Four rubber balls isolate a drone's camera gimbal from rotor vibration. This plate hangs from the balls and carries everything below. Positions are from the middle of the four.

- Balls: 32.5 mm to each side, 28 mm ahead and behind. Each has a 9 mm neck with a 1.9 mm groove, and a 14.5 mm lip underneath.
- Circuit board above, on M2 screws at 39 mm across by 41 mm fore and aft.
- Hanger below: its top edge is 28 mm wide and 4.76 mm thick, with two M2.5 threads 9 mm to each side, 39.1 mm behind.
- The hanger pulls with 0.5 N m, nose down, in a hard landing.
- The frame's edge is 47 mm behind, at the same height. It also comes round the sides, to 14.75 mm from the centres of the two rear balls. The plate sways, so leave 4 mm.
- Keep it light. Ten a year.

The ball's groove sets the thickness: 1.9 mm. Across its two screw holes the tongue has 22.6 mm of width left, and 0.5 N m gives about 37 MPa, well within 6061-T6. Glass-epoxy laminate would bear that too and weigh some 30% less, but aluminium is about three times as stiff, so the hanger trembles less as the gimbal's motors work. Sheet is not stocked at the model's 1.9 mm: order 2 mm, and the soft groove gives by the extra 0.1 mm. The outline is milled from this sheet, then tumbled so that no burr cuts the rubber, and anodised.

An X shape takes the load straight to the balls. Each arm is 17.5 mm wide, so the 14.5 mm lip seats fully round its 9 mm hole. The board's four holes also fall on these arms.

A 28 mm tongue, as wide as the hanger, runs back to 42.6 mm. That leaves 3.5 mm behind the screw centres and 4.4 mm to the frame. The round ends of the rear arms keep 6 mm from it. A 30 x 24 mm window in the middle saves about 3.5 g. Large fillets join the arms to the web.

The model, in CadQuery:

```python
"""Lower damper plate."""

import math
import cadquery as cq

M2_CLEAR = 2.2
M25_CLEAR = 2.7
THICK = 4.76
GIMBAL_MOTOR_H = 21
DAMPER_Y, DAMPERS, DAMPER_T = -183, (65, 56), 1.9
BALL_NECK = 9
DAMPER_LOBE = 17.5
DAMPER_WEB = (56, 42)
LOW_DAMPER_WINDOW = (30, 24)
PITCH_Y = -200
ROLL_REACH = 28
CROSS_Y = PITCH_Y + ROLL_REACH
UPRIGHT_Y = CROSS_Y + THICK + GIMBAL_MOTOR_H
UPRIGHT_W = 28
UPRIGHT_SCREWS = 18
CONTROL_HOLES = (39, 41)
QUARTERS = ((1, -1), (-1, -1), (1, 1), (-1, 1))


def corners(size):
    return [(sx * size[0] / 2, sy * size[1] / 2) for sx, sy in QUARTERS]


def mirrored(points):
    return [(side * x, y) for x, y in points for side in (1, -1)]


UPRIGHT_HOLES = mirrored([(UPRIGHT_SCREWS / 2, UPRIGHT_Y + THICK / 2 - DAMPER_Y)])


def rounded_plate(width, height, radius):
    return (
        cq.Workplane("XY")
        .box(width, height, DAMPER_T, centered=(True, True, False))
        .edges("|Z")
        .fillet(radius)
    )


def on_web(edge):
    c = edge.Center()
    return min(abs(abs(c.x) - DAMPER_WEB[0] / 2), abs(abs(c.y) - DAMPER_WEB[1] / 2)) < 1e-4


def at_tab_root(edge, tab):
    c = edge.Center()
    return abs(abs(c.x) - UPRIGHT_W / 2) < 1e-4 and 0 < c.y < tab - 3.1


def damper_blank(tab):
    """An X with a ball's hole at each end; tab is the reach of the tongue for the upright."""
    slant = math.degrees(math.atan2(DAMPERS[1], DAMPERS[0]))
    blank = cq.Workplane("XY").rect(*DAMPER_WEB).extrude(DAMPER_T)
    for side in (1, -1):
        blank = blank.union(
            cq.Workplane("XY")
            .transformed(rotate=(0, 0, side * slant))
            .slot2D(math.hypot(*DAMPERS) + DAMPER_LOBE, DAMPER_LOBE)
            .extrude(DAMPER_T)
        )
    blank = blank.union(rounded_plate(UPRIGHT_W, tab, 3).translate((0, tab / 2, 0)))
    blank = blank.edges("|Z").filter(on_web).fillet(8)
    blank = blank.edges("|Z").filter(lambda e: at_tab_root(e, tab)).fillet(2)
    return (
        blank.copyWorkplane(cq.Workplane("XY", origin=(0, 0, DAMPER_T)))
        .pushPoints(corners(DAMPERS))
        .hole(BALL_NECK)
    )


plate = (
    damper_blank(UPRIGHT_HOLES[0][1] + 3.5)
    .copyWorkplane(cq.Workplane("XY", origin=(0, 0, DAMPER_T)))
    .pushPoints(corners(CONTROL_HOLES))
    .hole(M2_CLEAR)
    .pushPoints(UPRIGHT_HOLES)
    .hole(M25_CLEAR)
    .cut(rounded_plate(*LOW_DAMPER_WINDOW, 6))
)

result = plate
```
